- The upper plate of a steel carriage that bears a slewing boom.
- Datum: the slew axis, x to the left, y rearward.
- Two cheeks, 25 thick with outer faces at x = ±320, carry it from y = −15 to 110. Behind 110 they rise past it.
- Posts 70 square stand under the front corners, their front faces at y = −85. A back plate's face lies at y = 155.
- The boom's bearing housing, 205 in diameter, passes up the axis. Its seats are already finished and must not be heated.
- Hoses rise at (±255, 70) in grommets for a 60 hole.
- A lock socket, 50 in diameter, passes at (152, 32). Its foot is welded to a deck whose top lies 52 below this plate's underside. The boom's lock pushes it sideways with up to 32 kN, 75 above this plate's top.
- A 20 mm lock pin is stored here.
- Outdoors; five a year.

This plate ties cheeks, posts and back plate together, so it is S355, laser-cut and welded to them. It measures 640 × 240, with its rear corners notched 25 × 45 where the cheeks rise.

The housing must stay cool. Its opening is 209, a gap of 2, and no weld joins the two. The circle breaks through the front edge, so a 140 wide cut removes the thin horns that it would leave. Behind the housing a strip 50 wide joins the two halves.

A gap of 0.1 would be too tight: neither the laser nor the welded carriage is that true, so the plate might not pass over the housing, or might squeeze its finished seats as the welds shrink. The gap of 2 allows for both, and costs the strip behind the housing only 2 mm of its width.

The lock socket is the check on the thickness. The push comes 81 above the plate's middle and the socket's foot is held 58 below it, so this deck takes more than the push itself: 32 × (81 + 58) / 58 = 77 kN. That is 77,000 / (50 × 12) = 128 MPa in 12 mm plate, well under the 355 MPa at which S355 yields. Its hole is 52, to be welded round, and 24 mm of plate stay between it and the housing's opening. Here too a gap of 0.1 would be too tight, as the socket already stands welded on its deck when this plate is lowered over it. The hole leaves a gap of 1, which the weld can bridge; a fillet with a throat of 5 then carries 77,000 / (π × 50 × 5) = 98 MPa. The hose holes are 60 for the grommets. A 21 mm hole at (215, −45), near the front edge, keeps the lock pin within reach.

The model, in CadQuery:

```python
"""Top deck."""

from math import cos, radians, sin
import cadquery as cq

CARRIAGE_W = 640
BACK_PLATE_Y = 155
CHEEK_T = 25
HOOK_Y = 110
FRONT_Y = -85
DECK_T = 12
HOSE_WAY = (255, 70)
HOSE_HOLE = 60
HOUSING_D = 205
PARK_SLEW = 12
LOCK_R = 155
LOCK_D = 20
LOCK_SOCKET_D = 50
LOCK_PIN_AT = (215, -45)
SIDES = (-1, 1)
HOUSING_GAP = 2  # all round; the housing is not welded to this plate
SOCKET_GAP = 1  # all round; the weld bridges it


def polar(length, angle, at=(0, 0)):
    return at[0] + length * cos(radians(angle)), at[1] + length * sin(radians(angle))


def symmetric(*right):
    """The outline whose right half runs upward through these points."""
    return cq.Workplane("XY").polyline([*right, *[(-x, y) for x, y in reversed(right)]]).close()


def housing_opening():
    front = cq.Workplane("XY").box(140, -70 - FRONT_Y, DECK_T, centered=(True, False, False)).translate((0, FRONT_Y, 0))
    return cq.Workplane("XY").circle(HOUSING_D / 2 + HOUSING_GAP).extrude(DECK_T).union(front)


def make_top_deck():
    return (
        symmetric((CARRIAGE_W / 2, FRONT_Y), (CARRIAGE_W / 2, HOOK_Y), (CARRIAGE_W / 2 - CHEEK_T, HOOK_Y), (CARRIAGE_W / 2 - CHEEK_T, BACK_PLATE_Y))
        .extrude(DECK_T)
        .edges("|Z").edges("<Y").fillet(8)
        .cut(housing_opening())
        .faces(">Z").workplane(origin=(0, 0, DECK_T))
        .pushPoints([(s * HOSE_WAY[0], HOSE_WAY[1]) for s in SIDES]).hole(HOSE_HOLE)
        .pushPoints([LOCK_PIN_AT]).hole(LOCK_D + 1)
        .pushPoints([polar(LOCK_R, PARK_SLEW)]).hole(LOCK_SOCKET_D + 2 * SOCKET_GAP)
    )


result = make_top_deck()
```
